A scissor lift's sliding pin, 14.95 mm thick, needs something to run on at each end. Its tracks are level slots, 26.2 mm wide, in two 8 mm steel plates with inner faces 27 mm and outer faces 35 mm from the lift's centre. A 24 mm wide rod eye or spacer sits in the middle of the pin, and a link's bush starts 35.1 mm from the centre. Between the plates, a steel bar passes 11 mm from the pin's axis. Each end of the pin carries up to 1.8 kN while it travels 68 mm, slowly, a few hundred times a day. Grease would collect warehouse dust. 3,200 a year.

Slow travel, a modest load and no grease point to a plain bronze roller. A ball bearing for a 15 mm pin would not fit in a 26 mm slot with 8 mm of width as simply. I turn it from phosphor bronze bar and ream the bore to 15 mm.

It has two diameters. The outer 7.7 mm is 26 mm across and runs in the slot with 0.2 mm of play. The rest is a hub of only 20 mm, because the steel bar passes 11 mm from the axis and a 26 mm hub would hit it.

The hub reaches in to the rod eye. It keeps the eye centred, and it makes the bore 22.8 mm long. The load enters at the outer end, but even on those 7.7 mm alone the pressure on the pin is 1,800 / (15 × 7.7) = 16 MPa, which is moderate for bronze at this speed. Wear without grease is to be tested.

Small 0.3 mm chamfers at both ends ease fitting.

The part in OpenSCAD (millimetres):

```openscad
// Lift roller. Its inner end lies on z = 0, 12.2 mm from the lift's centre, and z points outward along the pin.

$fn = 96;

HEAD_W = 70;
PIN_D = 15;
ROLLER_D = 26;
CHEEK_T = 8;
EYE_W = 24;

BAR_HALF = HEAD_W / 2 - CHEEK_T;
ROLLER_X = EYE_W / 2 + 0.2;
ROLLER_HUB_D = 20;

// A turned roller with a bore, a hub from z = 0 and a wider rim from rim_z to the outer end.
// Lead-in chamfers on both end faces.
module roller(bore_d, hub_d, rim_d, rim_z, length, size = 0.5) {
    rotate_extrude()
        polygon([
            [bore_d / 2 + size, 0],
            [hub_d / 2 - size, 0],
            [hub_d / 2, size],
            [hub_d / 2, rim_z],
            [rim_d / 2, rim_z],
            [rim_d / 2, length - size],
            [rim_d / 2 - size, length],
            [bore_d / 2 + size, length],
            [bore_d / 2, length - size],
            [bore_d / 2, size]
        ]);
}

roller(PIN_D, ROLLER_HUB_D, ROLLER_D,
       BAR_HALF + 0.3 - ROLLER_X, HEAD_W / 2 - ROLLER_X, 0.3);
```
